Two of these run from front to back beneath a sliding worktop, at x = ±165 from its middle. 600 a year.

Datum: the worktop's middle, y rearward.
- Front and rear rails: inner faces at y = ±281, both 39.5 high. Each has a round-ended mortise at mid-height, 8 wide, 27.9 high overall and 17 deep.
- A plywood deck is glued on top, level with the rails.
- A stop strip, 20 wide and 18 deep, is held beneath by 4 x 35 screws at y = 46.5, 141.5 and 236.5. It halts the 11 kg worktop at both ends of its travel.
- With the worktop fully forward, the base's front edge supports it at y = -28.5 while 200 N presses on the front edge at y = -317.5. One bearer should be able to take all of it.
- Hidden, in a kitchen's damp air.

The bearer works as a cantilever over the base's front edge: 200 N x 289 mm is 58 Nm. A maple bar 24 mm thick and as high as the rails has a section modulus of 24 x 39.5² / 6 = 6240 mm³, so it sees 9 MPa even if its twin does nothing. The front tenon sees 200 x 36.5 / 600 = 12 MPa. Maple bears far more, and 24 mm also leaves good wood on either side of the strip's screws.

It is 562 mm between shoulders, with a tenon at each end 16 long, 7.8 thick and 21.5 mm high. The tenon's square corners lie close to the mortise's round ends and set the height, so nobody has to square a mortise. Three 2.8 mm pilot holes in the underside, 17.5 mm deep, take the stop strip.

Nobody sees it, so it is planed, tenoned, drilled and left bare.

The part in FreeCAD (millimetres):

```python
"""Bearer, from its own middle; x runs rearward, as the worktop's y does."""

import FreeCAD as App
import Part
from FreeCAD import Vector

PLAY = 0.2
PLY = 6
UNDER_JOINT = (8, 16, 9)
CLEAT_SCREW = (4, 35)
DEPTH = 590
RAIL_T = 24
TOP_D = 635
TOP_H = 46.5
PAN_T = 1
CORE_T = 6
UNDER_D = 610
UNDER_RAIL = 24
UNDER_H, TOP_Y, STROKE = TOP_H - PAN_T - CORE_T, DEPTH + PLY - TOP_D / 2, 250
STRIP_T = 18
STRIP_L = DEPTH - 2 * RAIL_T - STROKE
STRIP_Y = DEPTH - RAIL_T - STRIP_L / 2 - TOP_Y
STRIP_PITCH = 95


def row(count, pitch, middle=0):
    return [middle + (i - (count - 1) / 2) * pitch for i in range(count)]


def pilot(places, screw):
    d = round(0.7 * screw[0], 1)
    return [Part.makeCylinder(d / 2, screw[1] + 0.5, p) for p in places]


def centred_box(x, y, z):
    return Part.makeBox(x, y, z, Vector(-x / 2, -y / 2, -z / 2))


def tenoned(length, thick, width, joint):
    """A member along x with a tenon at each end."""
    member = centred_box(length, thick, width)
    tenons = centred_box(
        length + 2 * joint[1], joint[0] - PLAY, width - 2 * joint[2]
    )
    return member.fuse(tenons).removeSplitter()


STRIP_SCREWS = [
    Vector(x, 0, -UNDER_H / 2 - STRIP_T) for x in row(3, STRIP_PITCH, STRIP_Y)
]

result = tenoned(
    UNDER_D - 2 * UNDER_RAIL, UNDER_RAIL, UNDER_H, UNDER_JOINT
).cut(pilot(STRIP_SCREWS, CLEAT_SCREW))
Part.show(result)
```
